This is the visible cover on the back of a prosthetic thumb, between its root hinge and its nail.

Datum: the thumb's own axis is X, toward the tip, with x = 0 at the thumb's joint; z points out of its back.

- It sits on a flat face of the thumb's core at z = 6.3, which ends in a step at x = -3.4. Beyond the step a ridge of the core shows, and then comes the nail cover, which starts at x = -1.6 at the nearest.
- The core below is round, 11.5 mm in radius at x = -13 and 9.6 mm at x = 0.
- The core has a 1.6 mm pilot hole along z at x = -9, y = 0.
- Behind lies the root hinge. Its axis passes through x = -25.1, y = -1.3, z = -4.1, tilted 18° from Y toward +z on the -y side. The fixed rim round it has a radius of 10 mm, the core's own hub one of 11 mm, and the thumb turns 40° about it.
- The cover should hide the core's flat back to x = -25.
- It gets knocks and handling, no steady load. White, removable, 40 a year.

The cover is a domed cap on a flat, so I leave it solid: it is only 21.5 mm long, and a hollow would save little. It is sintered in PA12, sanded and painted white.

The underside lies flat on the core at z = 6.3. The front ends at x = -3.5, which leaves 1.9 mm to the nail cover but only 0.1 mm to the core's step. Paint could fill that, so the front face is masked before painting. The outside follows the core's round shape but is tipped by 5°, so it rises about 2 mm toward the root.

At the rear the hinge's rim would reach into the cap. I cut it away on an 11.4 mm radius about the hinge axis: that leaves 0.4 mm to the core's hub and 1.4 mm to the fixed rim, and because the cut is round about that axis, the gap to the rim stays the same through all 40°.

One countersunk 2 mm screw at x = -9 holds it. Nearly 4 mm of nylon lies under its head.

The part in FreeCAD (millimetres):

```python
"""Thumb back, drawn in the frame of its root hinge, whose axis runs along Z through HUB_AT. The brief's datum lies at THUMB_FIRST."""

import FreeCAD as App
import Part
from FreeCAD import Vector

SEAT = 0.1
PIN = 2
CLEAR = 2.3
HEAD = 4
HUB_AT = (65, 23)
HUB_CHEEK_R = 10
THUMB_KNUCKLE, THUMB_RISE, THUMB_TWIST = (84, 40), 32, 18
THUMB_R = 11.5
THUMB_JOINT_R = 10


def spindle(stations):
    """A body of revolution about X through (x, radius)."""
    points = [Vector(x, 0, -r) for x, r in stations]
    a, b = points[0], points[-1]
    side = Part.BSplineCurve()
    side.interpolate(Points=points, InitialTangent=Vector(1, 0, 0), FinalTangent=Vector(1, 0, 0))
    ends = Part.makePolygon([b, Vector(b.x, 0, 0), Vector(a.x, 0, 0), a])
    half = Part.Face(Part.Wire([side.toShape()] + ends.Edges))
    return half.revolve(Vector(0, 0, 0), Vector(1, 0, 0), 360)


def countersink(place, depth, room=2):
    clear = Part.makeCylinder(CLEAR / 2, depth, place - Vector(0, 0, depth))
    cone = Part.makeCone(PIN / 2, HEAD / 2, 1, place - Vector(0, 0, 1))
    head = Part.makeCylinder(HEAD / 2 + SEAT, room, place)
    return [clear, cone, head]


THUMB_FIRST = App.Placement(
    Vector(*THUMB_KNUCKLE, 0),
    App.Rotation(Vector(0, 0, 1), THUMB_RISE) * App.Rotation(Vector(1, 0, 0), THUMB_TWIST - 90),
)
THUMB_SCREW = Vector(-9, 0, THUMB_R - 0.4)
THUMB_SKIN = [(-27, THUMB_R), (-13, THUMB_R), (0, THUMB_JOINT_R - 0.4)]
THUMB_BACK_Z, THUMB_BACK_END, THUMB_FLARE = 6.3, -25, 5

cover = spindle(THUMB_SKIN).rotated(Vector(0, 0, 0), Vector(0, 1, 0), THUMB_FLARE)
back = Part.makeBox(-3.5 - THUMB_BACK_END, 40, 20, Vector(THUMB_BACK_END, -20, THUMB_BACK_Z))
cover = cover.common(back)
for tool in countersink(THUMB_SCREW, 6):
    cover = cover.cut(tool)
cover = cover.transformed(THUMB_FIRST.toMatrix())
cover = cover.cut(Part.makeCylinder(HUB_CHEEK_R + 1.4, 40, Vector(*HUB_AT, -20)))

result = cover.removeSplitter()
Part.show(result)
```
